A compressed-air dryer's heat exchanger is a stack of aluminium sheets and frames, 214 mm wide and 180 mm high, furnace-brazed in one go. It needs an end plate that closes it and takes four connections. Datum: lower left corner, seen from outside.

- Water drain at (107, 18) and temperature probe at (107, 122), both with G1/4 studs 9 mm long. They open into the air chamber behind the plate.
- Two refrigerant tubes, aluminium, 10 mm outside, at (20, 20) and (20, 160). They are joined after the furnace, 6 mm deep.

The air chamber holds up to 11 bar. Its widest part, 38.4 x 60.4 mm, gives the plate no support. It is cold and wet inside, about 5 °C. 800 a year.

The plate goes through the furnace with the stack, so it has to be aluminium. 6061 brazes to the clad sheets and gets strength back when it is cooled fast and aged afterwards.

It is 10 mm thick, for the threads' sake: a G1/4 stud of 9 mm finds its full length in it. Pressure would ask for less. Over the 38.4 mm span 1.1 MPa make 0.75 · 1.1 · 38.4²/10² = 12 MPa, even with the edges taken as hinged.

With a plain 214 x 180 mm outline it is sawn from flat bar 180 mm wide, then drilled and tapped in a jig. The two G1/4 threads go right through, which lets the water out and the probe in. The refrigerant holes are 10.1 mm, so the 10 mm tubes slip in and can be welded round from outside.

The part in build123d (millimetres):

```python
"""Back plate."""

from collections import namedtuple
from build123d import *

X, Y, Z = Vector(1, 0, 0), Vector(0, 1, 0), Vector(0, 0, 1)


def on(point, z_dir=Z, x_dir=None):
    """The place at a point whose z axis runs along z_dir."""
    z_dir = Vector(z_dir).normalized()
    x_dir = x_dir if x_dir is not None else Y if abs(z_dir.X) > 0.5 else X
    return Plane(Vector(point), x_dir, z_dir).location


Thread = namedtuple("Thread", "d pitch stud port")
G14 = Thread(13.16, 1.337, 9, 12.5)
BRAZE_GAP = 0.1
TRANSITION_D = 10
STACK = (214, 180)
BACK_PLATE_T = 10
STACK_PORTS = {"liquid": (20, 20), "suction": (20, 160), "drain": (107, 18), "probe": (107, 122)}


def block(x0, x1, y0, y1, z0, z1, mode=Mode.ADD):
    add(Solid.make_box(x1 - x0, y1 - y0, z1 - z0, Plane((x0, y0, z0))), mode=mode)


def boss(d, points, way, length, mode=Mode.ADD):
    add([Solid.make_cylinder(d / 2, length, Plane(on(p, way))) for p in points], mode=mode)


def bore(d, points, way, depth):
    """Through holes, or blind ones with a flat floor."""
    boss(d, points, way, depth, Mode.SUBTRACT)


Cut = namedtuple("Cut", "kind d points way depth pitch", defaults=(0,))


def drilled(d, points, way, depth):
    return [Cut("drill", d, points, way, depth)]


def sunk(d, points, way, depth):
    return [Cut("flat", d, points, way, depth)]


def core_size(thread):
    return round(thread.d - thread.pitch, 1) if thread.d < 14 else round(2 * (thread.d - thread.pitch)) / 2


def threaded(thread, points, way, depth, deeper=None):
    """A thread, drilled three pitches deeper."""
    core = (drilled if thread.d < 26.5 else sunk)(core_size(thread), points, way, depth + (deeper or round(3 * thread.pitch)))
    return [*core, Cut("tap", thread.d, points, way, depth, thread.pitch)]


def tapped_through(thread, points, way, thickness):
    """The tap goes two pitches past the wall."""
    return threaded(thread, points, way, round(thickness + 2 * thread.pitch + 0.5), round(1.5 * thread.pitch + 0.5))


def machine(holes):
    for kind, d, points, way, depth, _ in holes:
        tip = {"drill": [(d / 2, depth), (0, depth + 0.3 * d)], "chamfer": [(d / 2, depth), (0, depth)]}.get(kind)
        if tip:
            mouth = d / 2 + depth * (kind == "chamfer")
            hole = Solid.revolve(Face(Wire.make_polygon([(r, 0, z) for r, z in [(0, 0), (mouth, 0), *tip]])), 360, Axis.Z)
            add([on(p, way) * hole for p in points], mode=Mode.SUBTRACT)
        else:
            bore(d, points, way, depth)


def stack_plate(t, holes):
    block(0, STACK[0], 0, STACK[1], 0, t)
    for d, at in holes:
        bore(d, [(*at, 0)], Z, t)


REFRIGERANT_HOLES = [(10, STACK_PORTS["liquid"]), (10, STACK_PORTS["suction"])]
BACK_PLATE_HOLES = [
    *tapped_through(G14, [(*STACK_PORTS[name], BACK_PLATE_T) for name in ("drain", "probe")], -Z, BACK_PLATE_T),
    *drilled(TRANSITION_D + BRAZE_GAP, [(*at, BACK_PLATE_T) for _, at in REFRIGERANT_HOLES], -Z, BACK_PLATE_T + 1),
]

with BuildPart() as p:
    stack_plate(BACK_PLATE_T, [])
    machine(BACK_PLATE_HOLES)

result = p.part
```
